Two wheels of a small toy car share one rotating shaft. It must suit the common 2 mm hobby bore and reach the stops inside both wheels, which lie 60 mm apart. It turns at up to 670 rpm in two 2.1 mm holes punched in steel brackets, 38.5 mm apart. A wheel may be pushed upward with 15 N, acting up to 11.6 mm outside the middle of the nearer hole, or sideways with 15 N at its tread, 15 mm from the shaft's axis. Wheels, collars and a gear with gripping bores 1.9 mm across are pushed on by a child's hand. The car is used outdoors and touched with damp fingers. 400,000 shafts are needed a year.

Bending settles the material. The upward 15 N at 11.6 mm gives 174 N·mm, but the side push at 15 mm gives 225 N·mm. A 2 mm round has a section modulus of 0.785 mm³, so the stress reaches 287 MPa, which drawn C45 wire bears.

The wire already has the right diameter and a smooth surface, so it is only straightened, cut to 60 mm and chamfered. It is then tumbled and plated against rust. Grooves or shoulders to locate the collars would need turning on each of 400,000 pieces, so the shaft stays plain and the builder sets those pieces by measure.

A 0.3 mm chamfer at each end brings the tip down to 1.4 mm, which enters the 1.9 mm grips easily and leaves no burr to scrape them.

The part in CadQuery (millimetres):

```python
"""Axle."""

import cadquery as cq

LEAD_IN = 0.3  # chamfer at both ends
AXLE_D, AXLE_L = 2, 60

result = (
    cq.Workplane("XY")
    .circle(AXLE_D / 2)
    .extrude(AXLE_L / 2, both=True)
    .faces("<Z or >Z")
    .edges()
    .chamfer(LEAD_IN)
)
```
